This crosspiece ties two swinging cheeks together inside a crawler's track, and steadies two guide rails that hang beside it. Heights are from the guides' pin axis; widths from the track's middle.
- Cheeks: 4 mm plates, inner faces at 30 each side. Each is held by two M5 screws, at heights 28.5 and 72.5. Their lower edge is at 18.5.
- Guides: each is pinned by one M5 screw at height 0, and must bear on a flat face at 34 each side, level with the cheeks' outsides.
- Side load from both guides together: up to 1.4 kN, when the robot turns on the spot. It enters the guides at height -28.
- The guides' tops lie at -12.
- Sea water. Twenty a year.

All six screws enter from the sides, so the simplest piece is a thick plate standing across the track, tapped in its edges. I laser-cut it from 10 mm 6061-T6, which leaves 2.5 mm beside an M5 thread, then drill, tap and anodise it.

The upper part is 60 mm wide and fills the gap between the cheeks. Below their edge the foot widens to 68 mm, so the guides bear directly on it. The foot reaches from -8 to +8 and tapers in above that, clear of the cheeks and 4 mm over the guides.

The side load enters the guides 28 mm below their pins, and the flat faces pass its twist on to the foot. So it acts 56.5 mm below the lower screws: 1,400 x 56.5 = 79 N m. Across a 10 x 60 section that is 79,000 / 6,000 = 13 MPa, so there is metal to spare. A window of 28 x 36 mm between the screw rows takes some out. The threads, 12 mm deep, lie above and below it.

CAD program (FreeCAD, mm):

```python
"""Rocker hanger."""

import math
import FreeCAD as App
import Part
from FreeCAD import Vector

PITCH = {3: 0.5, 4: 0.7, 5: 0.8, 6: 1.0, 8: 1.25, 10: 1.5, 12: 1.75, 16: 1.5, 24: 1.5, 25: 1.5, 30: 1.5}  # ISO metric; from M16 the fine threads
BELT_T = 6
LUG_H = 8.5
ROLLER_D = 70
BELT_INSIDE = LUG_H + BELT_T
ROLLER_Z = BELT_INSIDE + ROLLER_D / 2
ROCKER_GAP = 60
RAIL_T = 4
HANGER_T, HANGER_FOOT, HANGER_BAR, HANGER_BOLTS, HANGER_EDGE = 10, 8, 16, 44, 8
ROCKER_HANGER_Z = 100


def rounded(*corners):
    """An outline through corners (x, y) or (x, y, radius)."""
    points = [Vector(c[0], c[1], 0) for c in corners]
    bends = []
    for i, corner in enumerate(corners):
        p = points[i]
        if len(corner) == 2:
            bends.append((p,))
            continue
        radius = corner[2]
        back = (points[i - 1] - p).normalize()
        ahead = (points[(i + 1) % len(points)] - p).normalize()
        angle = back.getAngle(ahead) / 2
        setback = radius / math.tan(angle)
        middle = p + (back + ahead).normalize() * (radius / math.sin(angle) - radius)
        bends.append((p + back * setback, middle, p + ahead * setback))
    edges = []
    for i, bend in enumerate(bends):
        edges.append(Part.LineSegment(bends[i - 1][-1], bend[0]).toShape())
        if len(bend) == 3:
            edges.append(Part.Arc(*bend).toShape())
    return Part.Face(Part.Wire(edges))


def window(width, height, y, radius):
    """A rounded rectangle about (0, y)."""
    x, low, high = width / 2, y - height / 2, y + height / 2
    return rounded((-x, low, radius), (x, low, radius), (x, high, radius), (-x, high, radius))


def tap_drill(size):
    return round(size - PITCH[size] + 0.01, 1)


def drill_depth(size, depth):
    return round(depth + 1.6 * PITCH[size], 1)


def tapped(size, depth, at, way):
    """Blind thread below the place, with the tap drill's hole under it."""
    thread = Part.makeCylinder(size / 2, depth, at, -way)
    drill = Part.makeCylinder(tap_drill(size) / 2, drill_depth(size, depth), at, -way)
    return thread.fuse(drill)


HANGER_TAP = 12
ROCKER_HANGER = (ROCKER_GAP, ROCKER_HANGER_Z)


def hanger_outline(gap, z):
    """X runs across the track from its middle, Y up from the surface it runs on; the guides' pin axis lies at Y = 49.5."""
    half, inner, top, knee = gap / 2, gap / 2 - HANGER_BAR, z + HANGER_BOLTS / 2 + HANGER_EDGE, z - HANGER_BOLTS / 2 - HANGER_EDGE
    sole, ankle = ROLLER_Z - HANGER_FOOT, ROLLER_Z + HANGER_FOOT
    side = [(half + RAIL_T, sole), (half + RAIL_T, ankle), (half, ankle + RAIL_T), (half, top, 4)]
    outline = rounded(*side, *[(-x, *rest) for x, *rest in side[::-1]])
    outline = outline.cut(window(2 * inner, HANGER_BOLTS - HANGER_EDGE, z, 5))
    if knee - ankle > HANGER_BAR:
        outline = outline.cut(window(2 * inner, knee - ankle, (knee + ankle) / 2, 8))
    return outline.Faces[0]


def hanger_taps(gap, z):
    """Where, and the way out."""
    return [(Vector(s * x, at, HANGER_T / 2), Vector(s, 0, 0)) for s in (1, -1) for x, at in ((gap / 2 + RAIL_T, ROLLER_Z), (gap / 2, z - HANGER_BOLTS / 2), (gap / 2, z + HANGER_BOLTS / 2))]


def hanger(gap, z):
    """A bulkhead between two cheeks; its foot takes the side load of two guides."""
    bulkhead = hanger_outline(gap, z).extrude(Vector(0, 0, HANGER_T))
    return bulkhead.cut([tapped(5, HANGER_TAP, at, way) for at, way in hanger_taps(gap, z)])


result = hanger(*ROCKER_HANGER)
Part.show(result)
```
